The rear bearing of a thruster's motor needs a housing that centres it on the stator, since the magnet gap is only 0.4 mm, and that slides off by hand for service. With the housing's mouth, which butts against the motor can, as zero, the 38 mm stator reaches in to 14 mm and its 34.2 mm winding to 17 mm; the 19 x 6 mm bearing lies from 18.5 to 24.5 mm, followed by a spring washer that needs 1 mm. Around it is a shell with a 41 mm bore that turns spherical at 10.5 mm and has a flat floor at 27 mm, from 21 to 24 mm across, which clamps the housing. Some motor heat leaves this way; 1,000 a year.

The 0.4 mm gap decides how it is made: the skirt that fits the stator and the bearing's seat are bored in one chucking, so they share an axis. I turn it from 6061-T6 bar, which also carries heat.

The skirt is 38.03 mm and stops 0.5 mm beyond the stator, so the mouth seats on the can and not on the laminations. The bearing's seat is 19.02 mm, a sliding fit, and runs 1 mm past the bearing to hold the spring washer. A 14 mm hole in the floor leaves a ledge for the washer.

Outside, a 40.8 mm cylinder and a dome of the same radius follow the shell closely, with room for heat paste. The end face is flat and 23.4 mm across, so the shell's floor pushes the bell squarely onto the can.

The part in build123d (millimetres):

```python
"""End bell. It slides over the stator and the rear bearing, and off them again; the mouth is x = 0"""

import math
from collections import namedtuple
from build123d import *

edge_break = 0.2
lead_in, small_lead_in = 0.5, 0.3
bearing_w = 6
rear_bearing_x = 143.5
bearing_seat_d = 19.02
wave_gap = 1
stack_x, stack_l = 89, 50
stack_end_x = stack_x + stack_l
pilot_end_play = 0.5
can_d, can_bore, can_head_bore, can_end_x = 40.8, 38.03, 36.2, 125
bell_dome_x, bell_end_x, bell_vent_d, bell_corner = 135.3, 152, 14, 1
shaft_end_x = rear_bearing_x + bearing_w
P = namedtuple("P", "x d chamfer arc", defaults=(0, 0))


def chamfered(corners):
    """The outline with each chamfer as two plain corners."""
    out = []
    for k, p in enumerate(corners):
        if not p.chamfer:
            out.append(p)
            continue
        for q in (corners[k - 1], corners[(k + 1) % len(corners)]):
            share = p.chamfer / math.hypot(q.x - p.x, (q.d - p.d) / 2)
            out.append(P(p.x + share * (q.x - p.x), p.d + share * (q.d - p.d)))
    return out


def half_section(corners, datum=0, plane=Plane.XY):
    """The sketch of a turned piece, with the station `datum` at its origin."""
    points = chamfered(corners)
    with BuildSketch(plane) as sketch:
        with BuildLine():
            for a, b in zip(points, points[1:] + points[:1]):
                ends = (a.x - datum, a.d / 2), (b.x - datum, b.d / 2)
                if b.arc:
                    RadiusArc(*ends, b.arc if b.x > a.x else -b.arc)
                else:
                    Line(*ends)
        make_face()
    return sketch.sketch


bell_end_d = math.sqrt(can_d**2 - 4 * (bell_end_x - bell_dome_x) ** 2)
wave_seat_x, skirt_x = shaft_end_x + wave_gap, stack_end_x + pilot_end_play
BELL_OUTSIDE = [P(can_end_x, can_d, edge_break), P(bell_dome_x, can_d), P(bell_end_x, bell_end_d, arc=can_d / 2)]
BELL_BORE = [
    P(bell_end_x, bell_vent_d), P(wave_seat_x, bell_vent_d), P(wave_seat_x, bearing_seat_d), P(rear_bearing_x, bearing_seat_d, lead_in),
    P(rear_bearing_x, can_head_bore, bell_corner), P(skirt_x, can_head_bore), P(skirt_x, can_bore), P(can_end_x, can_bore, small_lead_in),
]

with BuildPart() as bell:
    revolve(half_section(BELL_OUTSIDE + BELL_BORE, can_end_x), Axis.X)

result = bell.part
```
